This part is the floor of a benchtop heat sealer and closes the force loop of its press. Datum: x 0 on the centre line, y 0 at 48 mm behind the columns, front negative, mm.

- Two columns with 10 mm spigots, 3.5 long, stand at (±81, −48). Each pulls up with 100 N and is screwed from below.
- Drawer pedestals push down; M3 screws pass up through them at (±60.5 ±10, −88 ±10).
- M3 screws from above: (39, −88), (39, −72), and x −29.5 and −10.5 at y 96.95 and −58.25.
- M4 from above: (±84, 24), (58, 104), (34, −10), (−52, 10), (44, 15). The mains earth is screwed down at (58, 104) and the tray's earth lead at (34, −10), each on an 8 mm toothed washer that needs bare steel.
- M4 from below: x ±85.5 at y −86, −20, 50 and 98.
- 4 mm foot pegs rise at x ±85.5, y −75 and 87.
- Screws with 7 mm heads at (±18, −101), above the floor, must come out downward.

Room: x ±95, y −108 to 127. Wiped with ethanol. 800 a year.

The floor has to hold many threads and stay stiff between columns and pedestals. I use one flat plate of S235 steel, 189 x 231 x 4 mm, laser cut, then drilled and tapped.

Thickness comes from the spigots: they are 3.5 mm long, so 4 mm leaves 0.5 mm and the screw's washer clamps the plate, not the spigot. It also gives an M4 thread nearly six turns, so no nuts are needed.

For bending, a column pulls 100 N about 45 mm from the middle of its pedestal. If a strip only 40 mm wide carried that, the stress would be 4500 / 107 = 42 MPa, far below yield.

The spigots are turned to 9.97 mm, closer than a laser cuts, so their two holes are cut small and reamed to 10 H7. The carriage screws get 3.4 mm holes and the foot pegs 4.5 mm. Two notches 9 mm wide run in from the front edge to y −96.5, so that the 7 mm screw heads and their key pass. The plate is tumbled to take off sharp edges, then powder coated, with threads and seats masked, and a 10 mm circle round each of the two earth threads on top.

The part in OpenSCAD (millimetres):

```openscad
// Base.

$fn = 96;

REAR = 125;
DOOR_Y = -121;
FOOT_PEG = 11;
FOOT_X = 85.5;
FOOT_Y = [-86, 98];
BASE_T = 4;
BASE_W = 189;
BASE_Y = [-106, REAR];
SIDE_SCREWS = [for (s = [-1, 1], y = [-20, 50]) [s * FOOT_X, y]];
STROKE = 150;
PRESS_Y = -48;
TRAY_L = 200;
TRAY_Y = -14;
TRAY_REAR = TRAY_Y + TRAY_L / 2;
BAFFLE_Y = DOOR_Y + STROKE;
RAIL_X = 60.5;
CARRIAGE_Y = -88;
CARRIAGE_HOLES = 20;
DRIVE_Y = -80;
DRIVE_SCREWS = [for (s = [-1, 1]) [39, DRIVE_Y + s * 8]];
DOOR_FOOT_SCREWS = [for (s = [-1, 1]) [s * 18, -101]];
TAIL_X = -20;
SWITCH_HOLES = 19;
FLAG_Y = TRAY_REAR + 8;
FLAG_L = 7.5;
// each switch trips so far before its hard stop; the shut stop alone is set to its switch
EARLY = 1.5;
SHUT_EARLY = 0.8;
SWITCH_Y = [FLAG_Y + FLAG_L / 2 - SHUT_EARLY, FLAG_Y - FLAG_L / 2 + EARLY - STROKE];
EARTH_AT = [58, 104];
TRAY_LEAD_AT = [34, -10];
CLIP_REACH = 10;
BASE_CLIPS = [[-52, 10], [TRAY_LEAD_AT[0] + CLIP_REACH, 15]];  // screws of the clips for the drive's leads and the tray's earth lead
COLUMN_X = 81;
SPIGOT_D = 10;
BULKHEAD_Y = BAFFLE_Y + 7;
BULKHEAD_FEET = [for (s = [-1, 1]) [s * 84, BULKHEAD_Y - 12]];
CLEAR_3 = 3.4;
CLEAR_4 = 4.5;
eps = 0.01;

function grid(pitches, at = [0, 0]) =
    [for (i = [-1, 1], j = [-1, 1]) [at[0] + i * pitches[0] / 2, at[1] + j * pitches[1] / 2]];

function pair(pitch, at = [0, 0]) =
    [for (i = [-1, 1]) [at[0] + i * pitch / 2, at[1]]];

FOOT_SCREWS = [for (side = [-1, 1], y = FOOT_Y) [side * FOOT_X, y]];
FOOT_PEGS = [for (side = [-1, 1], y = FOOT_Y) [side * FOOT_X, y - sign(y) * FOOT_PEG]];

THREADS_3 = concat(DRIVE_SCREWS, [for (y = SWITCH_Y) each pair(SWITCH_HOLES, [TAIL_X, y])]);
THREADS_4 = concat(SIDE_SCREWS, BULKHEAD_FEET, FOOT_SCREWS, [EARTH_AT, TRAY_LEAD_AT], BASE_CLIPS);
COLUMNS = pair(2 * COLUMN_X, [0, PRESS_Y]);
CARRIAGE_SCREWS = [for (s = [-1, 1]) each grid([CARRIAGE_HOLES, CARRIAGE_HOLES], [s * RAIL_X, CARRIAGE_Y])];

module plate() {
    translate([0, (BASE_Y[0] + BASE_Y[1]) / 2])
        offset(r = 1.5)
            offset(delta = -1.5)
                square([BASE_W, BASE_Y[1] - BASE_Y[0]], center = true);
}

module holes(d, places) {
    for (p = places)
        translate([p[0], p[1], -eps])
            cylinder(d = d, h = BASE_T + 2 * eps);
}

module base() {
    difference() {
        linear_extrude(BASE_T)
            plate();
        // reach to the drawer front's screws
        for (p = DOOR_FOOT_SCREWS)
            hull()
                holes(9, [p, [p[0], p[1] - 10]]);
        holes(CLEAR_3, CARRIAGE_SCREWS);
        holes(CLEAR_4, FOOT_PEGS);
        holes(SPIGOT_D, COLUMNS);
        holes(3, THREADS_3);
        holes(4, THREADS_4);
    }
}

base();
```
